- Carries a swinging arm with monitor and keyboard at the side of a machine.
- Datum: the post's top end, on its axis; x points away from the machine.
- From above it takes a round spigot, 41.6 mm in diameter and 60 mm long, under a 50 mm collar.
- The spigot has an M8 thread facing +y, 30 mm below the top, for locking.
- Toward the machine it is held by two M8 bolts, 74 and 118 mm below the top. They screw into a steel bar inside the post, 30 wide, 10 thick and 180 mm high.
- Load at the top: up to 88 N m of bending, in any direction.
- Indoors, in view. 120 needed yearly.

Square tube gives a flat face to bolt against the machine and a bore for the spigot at the same time. A 50 x 50 x 4 mm S235 tube has 42 mm inside, which leaves 0.2 mm round the 41.6 mm spigot. The locking screw draws the spigot against one wall and takes up that play. Stock tube is less exact: it may be 0.5 mm small outside and 0.4 mm too thick in each wall, which leaves 40.7 mm, and its weld seam stands up inside. So the top 62 mm is bored to 42 mm.

The length follows from what goes inside: 180 mm of threaded bar, 2 mm of room and 60 mm of spigot make 242 mm. The inner flats are 34 mm wide, so the 30 mm bar lies flat.

Bending is no problem. The tube is weakest across its corners. With its holes and rounded corners the section has about 6,900 mm³ that way, so 88 N m gives 13 MPa.

The tube is sawn square and bored, then drilled in a jig: two 9 mm holes in one face, not the one with the seam, and one in the next. The bar is welded in before powder coating, for which its threads and the bored end are plugged.

The model, in CadQuery:

```python
"""Console post. The origin is on its axis at the lower end; the top end lies at z = 242."""

import cadquery as cq

CONSOLE_TUBE = 50
CONSOLE_WALL = 4
CONSOLE_ZS = (628, 870)
CONSOLE_BOLTS = (752, 796)
CONSOLE_LOCK_Z = 840
THREADS = {3: (0.5, 3.4, 6), 4: (0.7, 4.5, 7.5), 5: (0.8, 5.5, 9.5), 6: (1, 6.6, 11), 8: (1.25, 9, 14)}


def clear(plane, origin, points, m, depth):
    """Clearance holes for screws."""
    return cq.Workplane(plane, origin=origin).pushPoints(points).circle(THREADS[m][1] / 2).extrude(depth)


def bar(width, radius):
    """Square bar with rounded corners, as long as the post."""
    return cq.Workplane("XY").rect(width, width).extrude(CONSOLE_ZS[1] - CONSOLE_ZS[0]).edges("|Z").fillet(radius)


POST_BOLTS = [(0, z - CONSOLE_ZS[0]) for z in CONSOLE_BOLTS]

post = (
    bar(CONSOLE_TUBE, 2 * CONSOLE_WALL)
    .cut(bar(CONSOLE_TUBE - 2 * CONSOLE_WALL, CONSOLE_WALL))
    .cut(clear("YZ", (-CONSOLE_TUBE / 2, 0, 0), POST_BOLTS, 8, CONSOLE_WALL))
    .cut(clear("XZ", (0, CONSOLE_TUBE / 2, 0), [(0, CONSOLE_LOCK_Z - CONSOLE_ZS[0])], 8, CONSOLE_WALL))
)

result = post
```
